- Keeps 22 component tapes down in their lanes at the pick position, and lets the cover film off; 300 needed a year.
- Datum: the lane block's pick-side edge (u 0, outward) and the middle of its first rib (w 0).
- Ribs at w 0 to 234 in steps of 13 (8 mm tapes), then 251, 268, 285 (12 mm) and 306 (16 mm). Each has M2.5 threads at u 5 and 28. Tapes run midway between ribs, their tops level with them.
- Sprocket holes, 1.5 mm, have their centres 1.75 from a tape's edge. A pin enters at u 18 and drags the tape to u 14. Parts are picked at u 12.
- Film must leave behind the pick place, folded back outward.
- A finger presses each tape up at u 2.5; 2.6 N on an 8 mm tape.
- Nozzles pass 13.5 above the tapes.
- Room: u 0 to 40, w -10 to 316.

Everything here happens in one plane, so a flat sheet does the job. I choose 0.5 mm stainless spring steel 301, laser-cut, 32 x 314 mm. It is thin enough for a nozzle to reach past, and doesn't take a set when a tape is forced in.

Each lane has a window 19 mm long, from u 4.5 to 23.5, and 1.2 mm narrower than its tape. The sheet covers 0.6 mm of each edge and leaves the sprocket holes free along the pin's whole path. The 3.5 mm strip in front of the window takes the finger's push: 2.6 N over a 13 mm span bends it about 0.02 mm.

Behind the window lies a slot 4 mm long and 0.5 mm wider than the tape, so the film comes up without catching at its sides. Folded back outward, it peels at the slot's outer edge, u 30, over the 3 mm strip that is left there. The 2.5 mm bar between slot and window keeps the bared tape down. Screw holes of 2.9 mm sit on every rib in two rows, which holds the sheet down between each two lanes.

CAD program (CadQuery, mm):

```python
"""Rear hold down. x is the brief's u, and y its w + 32: the first rib lies at y = 32. z = 0 is the underside, on the ribs."""

import cadquery as cq

CLEAR = {2: 2.4, 2.5: 2.9, 3: 3.4, 4: 4.5, 5: 5.5}
LANE_GAP = 5
LANE_END = 4
LANE_ROWS = (5, 28)
HOLD_T = 0.5

tapes = [8] * 18 + [12] * 3 + [16]  # EIA-481 tape widths
ribs = [32]
for tape in tapes:
    ribs.append(ribs[-1] + tape + LANE_GAP)
lanes = [((a + b) / 2, tape) for a, b, tape in zip(ribs, ribs[1:], tapes)]
span = (ribs[0] - LANE_END, ribs[-1] + LANE_END)


def middles(width):
    return [w for w, tape in lanes if tape == width]


def rounded_rects(points, length, width, radius):
    return cq.Sketch().push(points).rect(length, width).reset().vertices().fillet(radius).reset()


def hold_down():
    """Covers the tapes' edges; each lane has a window for nozzle and drag pin, and a slot wider than its tape, where the film peels."""
    outline = rounded_rects([(17, sum(span) / 2)], 32, span[1] - span[0], 1)
    part = cq.Workplane("XY").placeSketch(outline).extrude(HOLD_T)
    for tape in sorted(set(tapes)):
        for u, length, width, radius in ((14, 19, tape - 1.2, 0.5), (28, 4, tape + 0.5, 0.25)):
            windows = rounded_rects([(u, w) for w in middles(tape)], length, width, radius)
            part = part.cut(cq.Workplane("XY").placeSketch(windows).extrude(HOLD_T))
    screws = (
        cq.Workplane("XY")
        .pushPoints([(u, w) for u in LANE_ROWS for w in ribs])
        .circle(CLEAR[2.5] / 2)
        .extrude(HOLD_T)
    )
    return part.cut(screws)


result = hold_down()
```
